Inside the cap of a resin bottle, a valve stem is pushed shut by a small spring. Please design the disc that the spring pushes against. It also guides the stem, and keeps stem and spring in the cap while the cap is off the bottle.

Measure from the cap's inner floor, z 0. The disc sits in a recess 26 mm across and 2 mm deep, on a shoulder round a 24 mm bore. A gasket lies over it, so it may not stand proud. The stem is 6 mm in diameter, on the axis, and moves 3 mm through the disc. The spring is 8.5 mm outside, of 0.5 mm wire, and bears on the underside with up to 1.8 N.

All resin passes through this disc, then through a 10 mm port round the same stem. The disc must not be the bottleneck. It is assembled by hand and never comes out. 300 a year.

Acetal slides well on the stem and is springy enough to be held by a press fit, so the disc needs no fastener. It is turned and drilled from bar, because a laser's scatter of about 0.1 mm could use up the whole press fit. At 2 mm thick, it fills the recess flush.

The outside is 26.08 mm, an interference of 0.08 mm in the 26 mm recess. The spring's 1.8 N is all that tries to push it out. The centre hole is 6.3 mm, so the stem runs freely.

Six 5 mm holes on a 17 mm circle let the resin through. They open 6 x 19.6 = 118 mm², while the port leaves 78.5 - 28.3 = 50 mm² round the stem, so the disc isn't the bottleneck. The holes begin 6 mm from the axis. That keeps a solid land from 3.15 to 6 mm radius for the spring, which needs it out to 4.25 mm. Between neighbouring holes 3.5 mm remains.

The model, in CadQuery:

```python
"""Valve spider. Pressed down on its shoulder, it keeps spring and poppet in the cap while that is off the bottle.

Here z 0 is its underside, 2 mm below the cap's inner floor.
"""

import cadquery as cq

SHEET = 2
SPIDER_D = 26
STEM_D = 6
PLASTIC_PRESS = 0.08  # interference of a press fit in plastic

result = (
    cq.Workplane("XY")
    .circle((SPIDER_D + PLASTIC_PRESS) / 2)
    .circle((STEM_D + 0.3) / 2)
    .polarArray(8.5, 0, 360, 6)
    .circle(2.5)
    .extrude(SHEET)
)
```
